The left hinge of a cassette cradle joins a 10 mm aluminium platform to a 6 mm pivot pin, which must stay fixed in it and turn in a bush whose flange lies 101 mm from the centre plane. From the pin's axis, the platform's underside is 4 mm up, its side edge 110 mm from centre and its front edge here 10 mm back, with an arm's foot on top as far as 24 mm back; a fixed bar lies 9 mm below the axis, and a 20 mm post, centred 41 mm back and 85 mm from centre, stops the cradle 3 mm below the axis with 142 N. The pin itself sees about 150 N, and 100 of these hinges are used each year.

The pin lies below the platform, so an eye in one piece with it would need a blank 22 mm thick instead of 10 mm. A separate bar, milled from aluminium, is cheaper.

Its body is 7 mm thick, which fills the height from the post's top to the platform, so the post presses straight through it. A lip, 6 mm wide and 8 mm high, bears on the platform's side edge and lines up the pin.

The eye has an 8 mm radius: 5 mm of metal round the pin, and 1 mm to the fixed bar. It is 11.3 mm wide and ends 0.2 mm short of the bush. The hole is reamed 0.02 mm under size to grip the pin.

One M4 screw, 19 mm behind the axis, runs up through the platform into the arm's foot and ties all three together close to the load. Two countersunk M4 screws hold the rest flush.

The part in build123d (millimetres):

```python
"""Left side bar."""

import math
from build123d import *

UP = (0, 0, 1)
LEFT = (0, 1, 0)
BACK = (1, 0, 0)
CLEAR = {3: 3.4, 4: 4.5, 5: 5.5, 6: 6.6, 8: 9}  # clearance holes to ISO 273
CAP_HEAD = {3: 5.5, 4: 7, 5: 8.5, 6: 10}
SUNK_HEAD = 2.24  # a countersunk head's diameter over its thread's
TIGHT = 0.02
PIVOT_D = 6
STAGE_Z = 4
STAGE_HALF = 110
SIDE_BAR_X, SIDE_BAR_Y, SIDE_BAR_Z, SIDE_BAR_HOLES = (26, 98), (78, 116), (-3, 12), [(57, 92), (91, 92)]
KNUCKLE_R = 8
KNUCKLE_END = 29
KNUCKLE_Y = (89.5, 100.8)
KNUCKLE_HOLE = (19, 95)
KNUCKLE_SINK = 5


def on_z(z, pairs):
    return [(x, y, z) for x, y in pairs]


def facing(point, way, x_dir=None):
    """A place at the point with its z along the way."""
    return Location(Plane(point, x_dir or (LEFT if abs(Vector(way).X) == 1 else BACK), way))


def level(z):
    return Plane.XY.offset(z)


def side(y):
    """Sketches in (x, z); extrudes toward -y."""
    return Plane.XZ.offset(-y)


def outline(corners):
    """A sketch of lines through corners (u, v); a corner (u, v, radius) is rounded."""
    points, runs = [Vector(c[:2]) for c in corners], []
    for k, (corner, p) in enumerate(zip(corners, points)):
        if len(corner) == 2:
            runs.append([p])
            continue
        a, b = (points[k - 1] - p).normalized(), (points[(k + 1) % len(points)] - p).normalized()
        half, r = math.radians(a.get_angle(b)) / 2, corner[2]
        runs.append([p + a * (r / math.tan(half)), p + (a + b).normalized() * (r / math.sin(half) - r), p + b * (r / math.tan(half))])
    with BuildSketch() as sketch:
        with BuildLine():
            for run, following in zip(runs, runs[1:] + runs[:1]):
                if len(run) == 3:
                    ThreePointArc(*run)
                if (following[0] - run[-1]).length > 1e-6:
                    Line(run[-1], following[0])
        make_face()
    return sketch.face()


def block(xs, ys, zs, mode=Mode.ADD):
    with Locations((min(xs), min(ys), min(zs))):
        Box(abs(xs[1] - xs[0]), abs(ys[1] - ys[0]), abs(zs[1] - zs[0]), align=Align.MIN, mode=mode)


def rounds(points, way, d, length, mode=Mode.ADD):
    with Locations(*[facing(p, way) for p in points]):
        Cylinder(d / 2, length, align=(Align.CENTER, Align.CENTER, Align.MIN), mode=mode)


def holes(points, way, d, depth):
    rounds(points, way, d, depth, Mode.SUBTRACT)


def counterbores(points, way, m, depth, sunk):
    holes(points, way, CLEAR[m], depth)
    holes(points, way, CAP_HEAD[m] + 1, sunk)


def countersinks(points, way, m, depth):
    holes(points, way, CLEAR[m], depth)
    with Locations(*[facing(p, way) for p in points]):
        Cone(SUNK_HEAD * m / 2, m / 2, 0.62 * m, align=(Align.CENTER, Align.CENTER, Align.MIN), mode=Mode.SUBTRACT)


def side_bar_plan(start, hand=1):
    """Its outline from above, with the knuckle beginning at x = start."""
    (x0, x1), (y0, y1), (k0, k1) = SIDE_BAR_X, [hand * y for y in SIDE_BAR_Y], [hand * y for y in KNUCKLE_Y]
    return outline([(start, k0), (x0, k0, 4.5), (x0, y0), (x1, y0), (x1, y1), (x0, y1), (x0, k1, 4.5), (start, k1)])


r = KNUCKLE_R
with BuildPart() as bar:
    extrude(level(SIDE_BAR_Z[0]) * side_bar_plan(0), STAGE_Z - SIDE_BAR_Z[0])
    block(SIDE_BAR_X, (STAGE_HALF, SIDE_BAR_Y[1]), SIDE_BAR_Z)
    knuckle = [(r, STAGE_Z), (r, r), (-r, r, r), (-r, -r, r), (KNUCKLE_END, -r), (KNUCKLE_END, STAGE_Z)]
    extrude(side(KNUCKLE_Y[1]) * outline(knuckle), KNUCKLE_Y[1] - KNUCKLE_Y[0])
    holes([(0, KNUCKLE_Y[0], 0)], LEFT, PIVOT_D - TIGHT, KNUCKLE_Y[1] - KNUCKLE_Y[0])
    counterbores(on_z(-r, [KNUCKLE_HOLE]), UP, 4, r + STAGE_Z, KNUCKLE_SINK)
    countersinks(on_z(SIDE_BAR_Z[0], SIDE_BAR_HOLES), UP, 4, STAGE_Z - SIDE_BAR_Z[0])

result = bar.part
```
